Cover a robot's 180 mm washing brush, 1,400 mm long; the datum is the brush axis, with x away from the robot, z up and y lengthwise, to the right as seen from the robot. End plates stand at y −704 to −696 and 706 to 714, and a cap with the cover's outline takes over from y 709.3; a beam fills x −112.5 to −92.5, z −4 to 56, and a water bar x 92 to 104 from z −4.5 up, with eight M6 nozzles underneath at 175 mm pitch about y 5 and M4 threads at y 5 ±220 and ±660. A 42 mm motor lies at x −86, z 79 and moves 4 mm outward toward the upper corner; an 8 mm hose crosses above the brush. The inboard side passes M5 screws at y ±280, z 6 and 46; y ±50, z 36; y ±420 and ±640, z 6; an M20 gland at y 215, z 79; and an M14 valve at y −125, z 86. Operators pull leaves out by hand, power off; 300 a year.

A cover this long would need an expensive mould, so it is 1.5 mm 5052, laser-cut flat and folded on the brake from the edges inward. It is 1,407 mm long and reaches 2 mm over one end plate and 3 mm over the other, 0.4 mm clear of their edges.

The inboard wall lies flat on the beam. It rises to a shoulder at z 107, which just clears the motor when the motor is moved out. Between x −76 and 60 the roof steps up to a crown at z 125; its underside is 33.5 mm above the bristles, so the hose can cross there. The steps also stiffen the long sheet.

The outer side slopes down to z −6 and turns back 21 mm under the water bar, where the M4 screws hold it. The nozzles pass 6.6 mm holes in that return.

Two slots of 226 x 50 mm in the crown, at y ±400, let a hand reach the brush. Left open, they would let a hand be drawn in while it turns, with the bristles 35 mm below the crown's top. So each slot is shut by a 1.5 mm cover plate of 266 x 70 mm on two M4 screws, in clinch nuts 123 mm either side of the slot's middle, and opens only with a tool. The crown has the nuts' 5.4 mm holes; the plates are parts of their own, asked of the brush head's designer, and the brush must not run without them. Most folds have a 4 mm inside radius, the crown's 8.5 mm.

The model, in OpenSCAD:

```openscad
// Front hood. The origin lies on the brush axis and x points away from the robot; here y is up and z runs lengthwise, the brief's z and y.

$fn = 96;
eps = 0.01;

CLEAR = [[4, 4.5], [5, 5.5], [6, 6.6]];
PANEL_PLAY = 0.3;  // round a threaded barrel in its panel hole
BEAM_H = 60;
BEAM_ROWS = [-20, 0, 20];
HANDLE_SPAN = 100;
LUG_SCREW_Y = 280;
BRUSH_L = 1400;
WALL = -114;
WALL_LOW = -4;
SHOULDER = 107;
CROWN = 125;
CROWN_IN = -76;
CROWN_OUT = 60;
SHOULDER_OUT = 91;
SKIRT_OUT = 113;
SKIRT_LOW = -6;
HOOD_T = 1.5;
HOOD_BEND = 4;
CROWN_BEND = 8.5;
HOOD_RETURN = 21;
HOOD_FROM = -698;
HOOD_TO = 709;
HOOD_LINE = [
    [WALL, SHOULDER], [CROWN_IN, SHOULDER], [CROWN_IN, CROWN], [CROWN_OUT, CROWN],
    [CROWN_OUT, SHOULDER], [SHOULDER_OUT, SHOULDER], [SKIRT_OUT, SKIRT_LOW]
];
HAND_SLOT = [226, 50];
HAND_SLOT_X = -8;
HAND_SLOT_PITCH = 400;
SLOT_COVER_NUT = 5.4;  // hole of an M4 clinch nut
SLOT_COVER_NUT_AT = 123;  // its distance from the slot's middle
HOOD_HANDLE_Z = 36;
HOOD_GLAND_AT = 215;
HOOD_GLAND_Z = 79;
HOSE_AT = 130;
HOSE_Z = 86;
IDLE_END = -696;
DRIVE_END = 706;
HEAD_MID = (DRIVE_END + IDLE_END) / 2;
HEAD_BEAM = WALL_LOW + BEAM_H / 2;
BAR_W = 12;
HOOD_SCREWS = [-660, -220, 220, 660];
BAR_AT = SKIRT_OUT - HOOD_RETURN + BAR_W / 2;
NOZZLE_COUNT = 8;
NOZZLES = [for (k = [0 : NOZZLE_COUNT - 1]) BRUSH_L * ((k + 0.5) / NOZZLE_COUNT - 0.5)];
TABS = [-640, -420, 420, 640];

function right_of(a, b) = [b.y - a.y, a.x - b.x] / norm(b - a);

// A line of corners, moved to its right.
function inset(points, by) =
    let (last = len(points) - 1)
    [for (i = [0 : last])
        let (
            j = max(i, 1),
            k = min(i, last - 1),
            m = right_of(points[j - 1], points[j]),
            n = right_of(points[k], points[k + 1])
        )
        points[i] + (m + n) * by / (1 + m * n)];

// The angle turned at b, positive to the left.
function turn(a, b, c) =
    let (u = b - a, v = c - b)
    atan2(u.x * v.y - u.y * v.x, u * v);

// The points of an arc of radius r that rounds the corner b.
function bend(a, b, c, r) =
    let (
        angle = turn(a, b, c),
        along = (b - a) / norm(b - a),
        from = atan2(along.y, along.x) - sign(angle) * 90,
        start = b - along * r * tan(abs(angle) / 2),
        centre = start - r * [cos(from), sin(from)],
        steps = ceil($fn * abs(angle) / 360)
    )
    [for (i = [0 : steps])
        let (w = from + angle * i / steps)
        centre + r * [cos(w), sin(w)]];

// One face of the sheet; side is -1 for the face on the outside of right turns, 1 for the other.
function face(points, t, radii, side) =
    let (last = len(points) - 1)
    [
        points[0],
        for (i = [1 : last - 1])
            let (
                a = points[i - 1],
                b = points[i],
                c = points[i + 1],
                r = radii[i] + (side * turn(a, b, c) > 0 ? t : 0)
            )
            each bend(a, b, c, r),
        points[last]
    ];

// The section of a folded sheet. One face runs through points, and the metal lies on its right; one inside radius for each point.
module folded(points, t, radii) {
    front = face(points, t, radii, -1);
    back = face(inset(points, t), t, radii, 1);
    polygon(concat(front, [for (i = [len(back) - 1 : -1 : 0]) back[i]]));
}

TAB_ROW = HEAD_BEAM + BEAM_ROWS[0];

// The crown's two folds are rounder than the others.
function hood_radii(line, usual = HOOD_BEND, crown = CROWN_BEND) =
    [for (p = line) p.y == CROWN ? crown : usual];

slots = [-HAND_SLOT_PITCH, HAND_SLOT_PITCH];
valve_at = HEAD_MID - HOSE_AT;  // the water valve's place along the hood

line = concat([[WALL, WALL_LOW]], HOOD_LINE, [[SKIRT_OUT - HOOD_RETURN, SKIRT_LOW]]);
wall_holes = [
    for (s = [-1, 1], row = [BEAM_ROWS[0], BEAM_ROWS[2]])
        [lookup(5, CLEAR), s * LUG_SCREW_Y, HEAD_BEAM + row],
    for (s = [-1, 1]) [lookup(5, CLEAR), s * HANDLE_SPAN / 2, HOOD_HANDLE_Z],
    for (along = TABS) [lookup(5, CLEAR), along, TAB_ROW],
    [20 + PANEL_PLAY, HOOD_GLAND_AT, HOOD_GLAND_Z],
    [14 + PANEL_PLAY, valve_at, HOSE_Z]
];

module punch(d) {
    translate([0, 0, -eps])
        cylinder(d = d, h = HOOD_T + 2 * eps);
}

module crown_hole(d, along) {
    translate([HAND_SLOT_X, CROWN, along])
        rotate([90, 0, 0])
            punch(d);
}

module wall_hole(d, along, up) {
    translate([WALL, up, along])
        rotate([0, 90, 0])
            punch(d);
}

module return_hole(d, along) {
    translate([BAR_AT, SKIRT_LOW, HEAD_MID + along])
        rotate([-90, 0, 0])
            punch(d);
}

difference() {
    translate([0, 0, HOOD_FROM])
        linear_extrude(height = HOOD_TO - HOOD_FROM)
            folded(line, HOOD_T, hood_radii(line));

    for (along = slots) {
        hull()
            for (s = [-1, 1])
                crown_hole(HAND_SLOT[1], along + s * (HAND_SLOT[0] - HAND_SLOT[1]) / 2);
        // for the plates that cover the slots
        for (s = [-1, 1])
            crown_hole(SLOT_COVER_NUT, along + s * SLOT_COVER_NUT_AT);
    }

    for (hole = wall_holes)
        wall_hole(hole[0], hole[1], hole[2]);

    for (along = NOZZLES)
        return_hole(lookup(6, CLEAR), along);
    for (along = HOOD_SCREWS)
        return_hole(lookup(4, CLEAR), along);
}
```
